Under the lift-off lid of a charging box, two strips run front to back. Each keeps the lid from sliding, and either one can hold down a watch tray that hooks over the side wall.

Take the lid's underside as zero height and the inside of the rear wall as zero length.

- The strip sits in a groove in the lid, 6.2 mm wide and 1 mm deep, with round ends. The groove is 150.2 mm long overall and runs 2.1 mm past the rear wall's inner face, but keep the strip's own end 0.5 mm in front of that face.
- A corner block stands 0.5 mm from the strip's outer face at either end of the box. The front block reaches from 138 to 153 mm, and the strip should overlap it by at least 5 mm.
- The tray's top lies 8 mm down. Leave 0.5 mm above it.

Pulling the watch off lifts the tray with 5 N. The owner lowers the lid without seeing the strips. Quantity: 40,000 a year.

The section follows from the groove and the tray. The strip is 6 mm wide, and 8.5 mm high: 1 mm in the groove and 7.5 mm below the lid, which leaves 0.5 mm above the tray.

It is 145 mm long. Starting 0.5 mm from the rear wall, it ends at 145.5 mm and overlaps the front corner block by 7.5 mm. Its square corners just fit inside the groove's round ends, which hold it in place lengthwise while the glue sets.

Both lower long edges have a 1.5 mm bevel. As the lid comes down unseen, the bevels guide the strips in between the corner blocks, where there is only 0.5 mm of play.

The section is the same throughout, so it is made as bevelled bamboo strip and sawn to length, with no routing. The 5 N pull only presses the strip up against the lid, so the glue isn't loaded by it.

The part in FreeCAD (millimetres):

```python
"""Cleat. Its lower face is at z = 0 and its middle at x = 0; the lid's underside is at z = 7.5, the rear wall's inner face at x = 73."""

import FreeCAD as App
import Part
from FreeCAD import Vector

BOARD = 6  # sanded to thickness within 0.1
GAP = 0.5  # between pieces that the owner takes apart
WALL_TOP = 57
SILL = 37
TRAY_T = 12
CLEAT_L, CLEAT_LET_IN, CLEAT_BEVEL = 145, 1, 1.5
CLEAT_H = WALL_TOP + CLEAT_LET_IN - SILL - TRAY_T - GAP

x, y = -CLEAT_L / 2, BOARD / 2
profile = Part.makePolygon([
    Vector(x, -y, CLEAT_H),
    Vector(x, -y, CLEAT_BEVEL),
    Vector(x, -y + CLEAT_BEVEL, 0),  # leads the top in
    Vector(x, y - CLEAT_BEVEL, 0),
    Vector(x, y, CLEAT_BEVEL),
    Vector(x, y, CLEAT_H),
    Vector(x, -y, CLEAT_H),
])

result = Part.Face(profile).extrude(Vector(CLEAT_L, 0, 0))
Part.show(result)
```
